The driver electronics of a robot joint lie at the back of its housing. They need a cover that a technician can take off with one key. Make 150 a year.

Positions count backward from the joint's centre along its axis.
- Front edge: meets a trim band, 118.6 mm outside, on a plane that crosses the axis at 39.5 mm and tilts 25°. The band's centring lip is 112.4 mm across and 1.5 mm long.
- Fixing points: three M3 threaded pillars, evenly spaced on a 56 mm circle, ending at 64.6 mm. One stands on the side where the sloping plane lies farthest forward.
- Wires behind the board reach to 66.7 mm.
- The joint swings close to people and leads: no sharp edges or raised screw heads.
- Indoor use; knocks by hand only.

The sloping edge makes the wall tall on one side and almost nothing on the other. A mould could make it, but 150 a year doesn't repay one, so it is printed in PA12 powder and painted.

The outside is 118 mm, in line with the joint. Walls and floor are 2.5 mm, which leaves a 113 mm bore round the band's lip with 0.3 mm clearance. The back stands at 70 mm, so the floor's inside, at 67.5 mm, clears the wires by 0.8 mm. Its outer edge is rounded to 3.5 mm.

Three 11 mm bosses rise from the floor to meet the pillars, so the screws pull against solid material and don't bow the floor. Each has a 6.6 mm recess, 2.4 mm deep, that sinks an M3 button head below the surface and leaves 3 mm of plastic under it.

The part in CadQuery (millimetres):

```python
"""Large cap. The origin is the joint's centre and z points forward, so the brief's positions are negative here. The sloping edge lies farthest back at +x."""

import math
import cadquery as cq

CLEAR = {3: 3.4}
BOARD_T = 1.6
CAP_SLOPE, CAP_WALL = 25, 2.5
BEARING_W = 7
SHIELD_T = 11
STANDOFF_L, STANDOFF_PCD = 12, 56

r, rear, seam, trim = 59, 70, 31.5, 8
front_bearing, stator_l, brake_t = 31, 35, 20

stator = front_bearing - 3 - stator_l
motor_end = stator - 4
rear_bearing = motor_end + 3 - BEARING_W
shield = rear_bearing + BEARING_W - SHIELD_T
back = shield - brake_t
board = back - STANDOFF_L
post = board - BOARD_T - STANDOFF_L


def slant(beyond=0):
    """The plane of a joint's sloping rear rim, looking to the output."""
    slope = math.radians(CAP_SLOPE)
    return cq.Plane(origin=(0, 0, -seam - beyond), xDir=(0, 1, 0), normal=(math.sin(slope), 0, math.cos(slope)))


def standoffs(d, z0, z1):
    return (
        cq.Workplane("XY", origin=(0, 0, z0))
        .polarArray(STANDOFF_PCD / 2, 60, 360, 3)
        .circle(d / 2)
        .extrude(z1 - z0)
    )


cap = (
    cq.Workplane("XY", origin=(0, 0, -rear))
    .circle(r)
    .extrude(rear)
    .edges("<Z")
    .fillet(3.5)
)
cap = cap.cut(cq.Workplane("XY", origin=(0, 0, CAP_WALL - rear)).circle(r - CAP_WALL).extrude(rear - CAP_WALL))
cap = cap.cut(cq.Workplane(slant(trim)).rect(4 * r, 4 * r).extrude(2 * r))

result = (
    cap.union(standoffs(11, 1 - rear, post))  # screw bosses
    .cut(standoffs(CLEAR[3], -rear, post))
    .cut(standoffs(6.6, -rear, post - 3))
)
```
